We need a former for a relay's 24 V coil: 5,700 turns of wire, 0.1 mm over its enamel, which may reach 105 °C for weeks. Measured from the core's axis and forward from the yoke's upright face, it fits on a 4.0 mm core between that face and a 7.0 mm pole head 14.15 mm ahead, under a yoke arm 8.9 above the axis, 14.0 wide at its bend and with a 1.0 inner bend radius, and between cover walls 9.35 to either side, where a 1.15 mm lead must pass beside each flank of the coil. It also stands on the base's deck, 12.0 below the axis, with a 1.3×4.1 opening through 1.8 mm of plastic at 13.8 forward; carries two tags with 1.1×0.25 stems, 0.725 forward and 7.85 to each side, reaching up to 3.0 below the axis; and holds a lamp holder by its 0.96 mm sockets, 0.65 forward, 7.7 to each side and ending 12.4 above, in 2,000,000 relays a year.

The turns need about 5,700 × 0.1² = 57 mm² of section. Between flanges 11.9 mm apart, a winding 5.0 mm deep gives 59.5. I make the spool oval, 5.6 wide and 7.0 high, so the taped coil is 15.8 wide and 17.2 high. That leaves 1.45 mm beside it for each lead; a round coil of that height would leave 0.75.

It is injection moulded in PBT-GF30 V0, parted through the axis, with draft on the flanges. The rear flange's crown is only 0.77 mm thick after draft, to clear the yoke's bend. A groove in that flange takes the winding's start.

Three pips, 0.1 mm high, bear on the pole head and yield if the moulding comes out long. A foot on the front flange, heat-staked through the deck, supports the magnet's front end. The tag sockets are 0.04 mm narrow for a press fit, and a 0.6 mm wall shuts them off from the yoke.

The part in CadQuery (millimetres):

```python
"""Bobbin. Built about the core's axis; the yoke's upright face is at x = 10.8, and forward is -X."""

from math import radians, tan
import cadquery as cq

DRAFT = 0.5
DECK_Z = 12.0
CORING_Z = DECK_Z - 1.8
CLOSE = 0.05
TIGHT = 0.04
CORE_Z, CORE_D, HINGE_X, POLE_D, POLE_T = 24.0, 4.0, -4.0, 7.0, 0.6
SHIM = 0.05  # residual gap: the armature lets go at 4 V or more
POLE_X = HINGE_X + SHIM
YOKE_X = 10.8
SPOOL_D, WINDING_D, TAPE = 5.6, 15.6, 0.1
OVAL = 1.4  # spool and coil are higher than wide by this, to fill the room under the yoke and pass between the leads
WINDING_X = (-2.4, 9.5)
FLANGE_W, FLANGE_X, FLANGE_DROP, FLANGE_TOP, CROWN_T = 18.0, -3.25, 6.8, 7.5, 0.85
FLANGE_R = WINDING_D / 2 + TAPE
FLANGE_H = FLANGE_R + OVAL / 2
FOOT_X, FOOT_W, FOOT_TOP, TENON_W = (-3.6, WINDING_X[0]), 6.0, 17.5, 4.0  # the front flange's foot, staked in the deck
START_W, START_DEPTH = 0.6, 0.25  # groove for the winding's start
PEG, PEG_X, PEG_Y, PEG_TOP = 1.0, (WINDING_X[1] + YOKE_X) / 2, 7.7, 36.0
LEAD_D = 0.5
LEAD_Y = 8.4
TAG_T = 0.25
TAG_W = 0.6
TAG_X = YOKE_X - 0.6 - TAG_T / 2
TAG_STEM = 1.1
TAG_SOCKET = (18.6, 21.0)
TAG_Y = LEAD_Y - (LEAD_D + TAG_W) / 2
SIDES = (-1, 1)


def both_sides(half):
    """A symmetric outline from its right half; corners are (x, y)."""
    return [*half, *[(-x, y) for x, y in reversed(half)]]


def span(x, y, z):
    """A block between pairs of limits."""
    size = [abs(b - a) for a, b in (x, y, z)]
    return cq.Workplane(origin=(min(x), min(y), min(z))).box(*size, centered=False)


def section(x):
    """A workplane across the core's axis."""
    return cq.Workplane("YZ", origin=(x, 0, 0))


staked = True

front, rear, reach = FLANGE_X, WINDING_X[1], 16
slope, lean = (height * tan(radians(DRAFT)) + 0.02 for height in (reach, FLANGE_H))
deck, under, (mouth, floor) = DECK_Z - CORE_Z, CORING_Z - CORE_Z, (z - CORE_Z for z in TAG_SOCKET)

# its flat top keys the front flange under the yoke
front_flange = (
    section(front)
    .polyline(both_sides([(FLANGE_R - lean, -FLANGE_H), (FLANGE_R, 0), (FLANGE_R - lean, FLANGE_H)]))
    .close()
    .extrude(WINDING_X[0] - front)
    .edges("|X").edges(">Z or <Z").fillet(3)
)
rear_flange = (
    section(rear)
    .polyline(both_sides([(FLANGE_W / 2 - lean, -FLANGE_DROP), (FLANGE_W / 2, 0), (FLANGE_W / 2 - lean, FLANGE_TOP)]))
    .close()
    .extrude(YOKE_X - rear)
    .edges("|X").edges("<Z").fillet(0.5)
)
# the rear flange's crown is thin, to clear the yoke's bend
crown = section(rear).slot2D(2 * FLANGE_R + OVAL, 2 * FLANGE_R, 90).extrude(CROWN_T)

# foot, tenon and its heat-staked head
foot = span(FOOT_X, (-FOOT_W / 2, FOOT_W / 2), (deck, FOOT_TOP - CORE_Z))
tenon = span(FOOT_X, (-TENON_W / 2, TENON_W / 2), (under - (0 if staked else 0.9), deck))

# draft on the flanges' inner faces
room = (
    cq.Workplane("XZ")
    .polyline([
        (WINDING_X[0], 0), (WINDING_X[0] - slope, -reach), (rear + slope, -reach),
        (rear, 0), (rear + slope, reach), (WINDING_X[0] - slope, reach),
    ])
    .close()
    .extrude(FLANGE_W, both=True)
)
spool = section(front).slot2D(SPOOL_D + OVAL, SPOOL_D, 90).extrude(YOKE_X - front)

bobbin = front_flange.union(rear_flange).union(crown).union(foot).union(tenon).cut(room).union(spool)
if staked:
    bobbin = bobbin.union(
        span((FOOT_X[0] - 0.35, FOOT_X[1] + 0.35), (-TENON_W / 2 - 0.3, TENON_W / 2 + 0.3), (under - 0.5, under))
    )

# pegs for the lamp holder
pegs = (
    cq.Workplane(origin=(PEG_X, 0, FLANGE_TOP))
    .pushPoints([(0, s * PEG_Y) for s in SIDES])
    .circle(PEG / 2)
    .extrude(PEG_TOP - CORE_Z - FLANGE_TOP)
)
# pips under the pole head, which yield if the bobbin is long
pips = (
    section(front)
    .polarArray((CORE_D + POLE_D) / 4, 90, 360, 3)
    .circle(0.3)
    .extrude(POLE_X + POLE_T - front)
)
core = section(front).circle((CORE_D + CLOSE) / 2).extrude(YOKE_X - front)
bobbin = bobbin.union(pegs).union(pips).cut(core)

bobbin = bobbin.cut(span((rear, rear + START_DEPTH), (-SPOOL_D / 2 - START_W, -SPOOL_D / 2), (-reach, 0)))
for s in SIDES:  # blind sockets for the tags, and the rebates in which these lie during winding
    y = s * TAG_Y
    socket = span(
        (TAG_X - TAG_T / 2, TAG_X + TAG_T / 2),
        (y - (TAG_STEM - TIGHT) / 2, y + (TAG_STEM - TIGHT) / 2),
        (mouth, floor),
    )
    rebate = span((rear, TAG_X + TAG_T / 2), (y - s * (TAG_STEM / 2 + CLOSE), s * reach), (-reach, mouth))
    bobbin = bobbin.cut(socket).cut(rebate)

result = bobbin
```
